The motor of a wind-up toy has gears on one side and a ribbon spring on the other. This piece closes the gear case and houses the spring. Datum: the crank shaft's axis on the joint face; x rearward, y up, heights toward the spring.

- Gear case (ABS): holes at (-9.2, 1.5) and (21.2, 2.8), 1.44 mm wide and 0.3 mm longer along the line that joins them.
- To be steadied: crank shaft, 1.2 mm, up to height 1.6; pallet post, 1.5 mm, at (-5.6, 0), up to 1.0; fixed gear pin, 1 mm, at (5.7, 1.8), up to 0.1, whose pinion ends at -1.2.
- Arbor at (12.6, 0), with a 6.6 mm spring hub.
- Spring: strip 3 mm wide, 14.6 mm across when run down, with its tail bent out to a radius of 8.6 mm. The tail must hold at 15 N mm and slip unharmed before 30.
- A 1 mm cover lies over the spring, from x = 2.2 rearward, flush at 5.3. Its holes are at (5.7, 6.6) and (5.7, -6.6), 1.44 mm wide, the upper one 0.3 mm longer along y.
- Leg axle, 1.5 mm, at (-7, -12), carried out to 7.3. A bar on the legs, 10.3 to 13.3 mm behind that axle and at mid swing from 1.3 mm above it to 1.3 mm below, must be caught at 9.5 degrees downward.
- 200,000 a year, greased.

One ABS moulding does all this, because every bore, peg and pocket lies along the mould's pull. Its floor is a 1 mm partition that keeps the spring off the gears, with a 7 mm hole for the hub.

The spring's chamber is 14.8 mm across and 3.3 mm deep, open toward the cover, so the spring goes in in plain view. Two notches face each other in its wall. Each has a rounded ledge, undercut by 10 degrees, that holds the tail, and a ramp behind. A pull that turns inward slips the tail off one ledge, and it clicks into the other. The torque at which that happens depends on friction and must be tested.

Two 1.4 mm pegs stand 2.4 mm below the joint face. They find the gear case 0.8 mm before the crank shaft reaches its 1.26 mm bore, so nobody has to aim three shafts at once. A boss reaches down to the gear pin, since the pin barely passes the joint face. A lug carries the leg axle, and a hook behind it catches the bar.

The part in build123d (millimetres):

```python
"""Spring case. Its floor is the partition over the gears, and its pegs find the gear case before any shaft enters. The chamber is open toward the cover, so the spring is hooked on in view. The joint face lies at z = 1, so z is the brief's height plus 1."""

from math import acos, asin, atan2, cos, degrees, hypot, radians, sin, tan
from build123d import *

UP = (Align.CENTER, Align.CENTER, Align.MIN)
DRAFT = 1
PIN_PLAY = 0.04  # of the case's pegs and the gear pin in their holes
PLAY = 0.06  # running play of a steel shaft in a precision moulded hole
SLIP = 0.1  # play of what is glued or only laid in
LEAD_IN = 0.3  # chamfer on pegs, shafts and the mouths of bores
LEG_X, LEG_Y = 9.9, 4
PIVOT_Y = -7
AXLE_D = 1.5
LEG_T = 3
LEG_W = 4.6
PIVOT = (-7, -12)  # from the crank shaft, rearward and upward
ARM_L = hypot(*PIVOT)
ARM_LEAN = degrees(atan2(PIVOT[0], -PIVOT[1]))
THROW = 1.9
SWING = degrees(asin(THROW / ARM_L))  # 7.9 each way
STOP = SWING + 1.6
KNEE = LEG_Y - PIVOT_Y + LEG_W / 2  # from the pivot to the back of legs and cross bar
BAR_H = 2.6
HOOK_T, HOOK_GAP, HOOK_LAP = 1.4, 0.5, 0.7
MODULE = 0.3
MAIN_TEETH, SECOND_TEETH, PINION_TEETH = 40, 32, 8
MESH_IN = 0.05  # the bearings stand so much closer than the pitch circles, since the teeth push the wheels across their play: contact ratios of 1.13 and 1.22 under load
FIRST_CENTRES = MODULE * (MAIN_TEETH + PINION_TEETH) / 2 - MESH_IN
SECOND_CENTRES = MODULE * (SECOND_TEETH + PINION_TEETH) / 2 - MESH_IN
SPAN = 12.6  # crank shaft to arbor
SECOND_ANGLE = degrees(acos((SPAN**2 + SECOND_CENTRES**2 - FIRST_CENTRES**2) / (2 * SPAN * SECOND_CENTRES)))
ARBOR_AT = (SPAN, 0)
SECOND_AT = (SECOND_CENTRES * cos(radians(SECOND_ANGLE)), SECOND_CENTRES * sin(radians(SECOND_ANGLE)))
PALLET_AT = (-5.6, 0)
CASE_R, ROOM_R, CASE_WALL, CASE_HALF, FLOOR = 8.5, 7.4, 1, 6.3, 5.3  # FLOOR: the inner faces of the gear case and the spring's cover
PARTITION_Z = 1  # the spring case's floor is the partition; this is its face toward the gears
SPRING_ROOM_Z = PARTITION_Z + CASE_WALL
END_PLAY = 0.1  # at each end of a wheel
THRUST_H, THRUST_W = 0.3, 0.8  # low bosses round the shafts, which keep the wheels' faces and gate marks off the walls
EAR_AT = (8.6, 2.8)  # the rear ear, from the arbor
CASE_PEGS = ((-9.2, 1.5), (SPAN + EAR_AT[0], EAR_AT[1]))
COVER_PEGS, COVER_FROM = ((SPAN - 6.9, 6.6), (SPAN - 6.9, -6.6)), 2.2
CASE_BOSS_D, CASE_PEG_D, CASE_PEG_L = 4.2, 1.4, 2.4
LUG_D, LUG_NECK_W = 4, 2.2
BAR_TOP = (-PIVOT[1] - CASE_R - KNEE * sin(radians(STOP))) / cos(radians(STOP))
SHAFT_D = 1.2
POST_D = 1.5
PIN_D, PIN_L, PIN_FROM, PIN_ROOM, PIN_BOSS_D = 1, 8, -6.9, 0.35, 2.8  # ISO 2338: 7.75 to 8.25 long, so it enters the boss under the partition 0.95 or more and never bottoms there
MAIN_FACE = -3.2
MAIN_W = 2.7
HUB_D = 6.6
STRIP_T = 0.15
SPRING_TURN = 6
HOOK_R = 0.7
COIL_OUT_R = ROOM_R - STRIP_T / 2 - 0.02
NOTCH_R, NOTCH_W, NOTCH_RAMP, NOTCH_UNDERCUT = 8.75, 1.1, 28, 10  # its floor; the ramp's end and the undercut in degrees


def polar(r, angle):
    return r * cos(radians(angle)), r * sin(radians(angle))


def rod(start, end, d):
    start, end = Vector(start), Vector(end)
    with BuildPart() as part:
        with Locations(Plane(start, z_dir=end - start)):
            Cylinder(d / 2, (end - start).length, align=UP)
    return part.part


def lead_in(at, d, face, way, size=LEAD_IN):
    """The countersink of a bore along z, which goes in from that face toward `way`."""
    with BuildPart() as mouth:
        with Locations(Plane((*at, face), z_dir=(0, 0, way))):
            Cone(d / 2 + size, d / 2, size, align=UP)
    return mouth.part


def pin(d, length, edge=LEAD_IN):
    with BuildPart() as part:
        Cylinder(d / 2, length, align=UP)
        chamfer(part.edges().filter_by(GeomType.CIRCLE), edge)
    return part.part


PINION_TOP = MAIN_FACE + MAIN_W + THRUST_H
LUG_TO = LEG_X - LEG_T / 2 - END_PLAY


def case_outline():
    with BuildSketch() as sketch:
        with Locations((SPAN / 2, 0)):
            SlotCenterToCenter(SPAN, 2 * CASE_R)
        with Locations(*CASE_PEGS):
            Circle(CASE_BOSS_D / 2)
    return sketch.sketch


def stop_hook():
    """About the pivot: it hangs from the case behind the cross bar, and its ledge lies where the bar's underside comes down."""
    under = BAR_TOP - BAR_H
    tip, heel = (tuple(Vector(x, under).rotate(Axis.Z, -STOP))[:2] for x in (KNEE - HOOK_LAP, KNEE + 2 * HOOK_GAP))
    front, back, top, low = KNEE + HOOK_GAP, KNEE + HOOK_GAP + HOOK_T, -PIVOT[1] - ROOM_R, heel[1] - HOOK_T
    with BuildSketch() as hook:
        Polygon((front, top), (front, heel[1]), tip, (tip[0], low), (back, low), (back, top), align=None)
    return hook.sketch


def case_block(way):
    """One side of the case as a solid, from the joint outward, with two ears, the lug for the leg axle and the stop hook."""
    with BuildPart() as block:
        with BuildSketch(Plane.XY.offset(PARTITION_Z)):
            add(case_outline())
            with Locations(PIVOT):
                Circle(LUG_D / 2)
                add(stop_hook())
                with Locations(Rot(0, 0, ARM_LEAN)):
                    Rectangle(LUG_NECK_W, ARM_L - ROOM_R, align=(Align.CENTER, Align.MIN))
        extrude(amount=way * CASE_HALF - PARTITION_Z, taper=DRAFT * 0.6)
        add(rod((*PIVOT, way * CASE_HALF), (*PIVOT, way * LUG_TO), LUG_D - 2 * SLIP - 0.1))
        with Locations(PIVOT):
            Hole((AXLE_D + SLIP) / 2)
        add(lead_in(PIVOT, AXLE_D + SLIP, max(way * LUG_TO, PARTITION_Z), -1), mode=Mode.SUBTRACT)
    return block.part


def case_room():
    with BuildSketch() as room:
        with Locations((SPAN / 2, 0)):
            SlotCenterToCenter(SPAN, 2 * ROOM_R)
    return room.sketch


def thrust_boss(at, shaft_d, face, way):
    return rod((*at, face), (*at, face + way * THRUST_H), shaft_d + 2 * THRUST_W)


def bore(at, d, mouth, end, size=LEAD_IN):
    """A bore along z, with a lead-in at its mouth."""
    with BuildPart() as hole:
        add(rod((*at, mouth), (*at, end), d))
        add(lead_in(at, d, mouth, 1 if end > mouth else -1, size))
    return hole.part


def spring_chamber():
    """About the arbor: round, with two notches. Each has a rounded, undercut ledge for the spring's tail, and a ramp behind it."""
    nose_r, nose_x = HOOK_R - STRIP_T / 2 - 0.02, COIL_OUT_R + HOOK_R
    foot = nose_r - (NOTCH_R - nose_x) * tan(radians(NOTCH_UNDERCUT))
    with BuildSketch() as notch:
        Polygon((ROOM_R - 1, 0), (nose_x, 0), (nose_x, nose_r), (NOTCH_R, foot), (NOTCH_R - 0.1, foot + NOTCH_W), polar(ROOM_R - 0.1, NOTCH_RAMP), align=None)
        with Locations((nose_x, 0)):
            Circle(nose_r, mode=Mode.SUBTRACT)
    with BuildSketch() as chamber:
        Circle(ROOM_R)
        with PolarLocations(0, 2, SPRING_TURN):
            add(notch.sketch)
    return chamber.sketch


def front_bay():
    """The empty room of the spring case ahead of the chamber."""
    with BuildSketch() as bay:
        add(case_room())
        split(bisect_by=Plane.YZ.offset(SPAN - CASE_R), keep=Keep.BOTTOM)
        with Locations((SPAN - EAR_AT[0], -EAR_AT[1])):  # the wall round the front notch
            Circle(CASE_BOSS_D / 2, mode=Mode.SUBTRACT)
    return bay.sketch


def pocket(sketch, at=(0, 0)):
    """A drafted pocket in the spring case, from the partition up."""
    floor = Plane.XY.offset(SPRING_ROOM_Z)
    with BuildPart() as room:
        with BuildSketch(floor), Locations(at):
            add(sketch)
        extrude(amount=CASE_HALF - SPRING_ROOM_Z)
        draft(room.faces().filter_by(Plane.XY, reverse=True), floor, -DRAFT * 0.6)
    return room.part


with BuildPart() as case:
    add(case_block(1))
    add([pocket(front_bay()), pocket(spring_chamber(), ARBOR_AT)], mode=Mode.SUBTRACT)
    with Locations((COVER_FROM - 3 * SLIP, 0, FLOOR)):
        Box(2 * SPAN, 3 * SPAN, CASE_HALF, align=(Align.MIN, Align.CENTER, Align.MIN), mode=Mode.SUBTRACT)
    with Locations(*[(*at, FLOOR - 1) for at in COVER_PEGS]):
        add(pin(CASE_PEG_D, CASE_HALF - FLOOR + 1))
    with Locations(*[(*at, PARTITION_Z - CASE_PEG_L) for at in CASE_PEGS]):
        add(pin(CASE_PEG_D, CASE_PEG_L + CASE_WALL / 2))
    add([thrust_boss((0, 0), SHAFT_D, SPRING_ROOM_Z, 1), thrust_boss(PALLET_AT, POST_D, PARTITION_Z, -1)])
    add(rod((*SECOND_AT, PARTITION_Z), (*SECOND_AT, PINION_TOP + END_PLAY), PIN_BOSS_D))
    for at, d, mouth, end in ((ARBOR_AT, HUB_D + 4 * SLIP, PARTITION_Z, FLOOR), ((0, 0), SHAFT_D + PLAY, PARTITION_Z, FLOOR), (PALLET_AT, POST_D + SLIP, PARTITION_Z - THRUST_H, FLOOR),
                              (SECOND_AT, PIN_D + PIN_PLAY, PINION_TOP + END_PLAY, PIN_FROM + PIN_L + PIN_ROOM)):
        add(bore(at, d, mouth, end), mode=Mode.SUBTRACT)

result = case.part
```
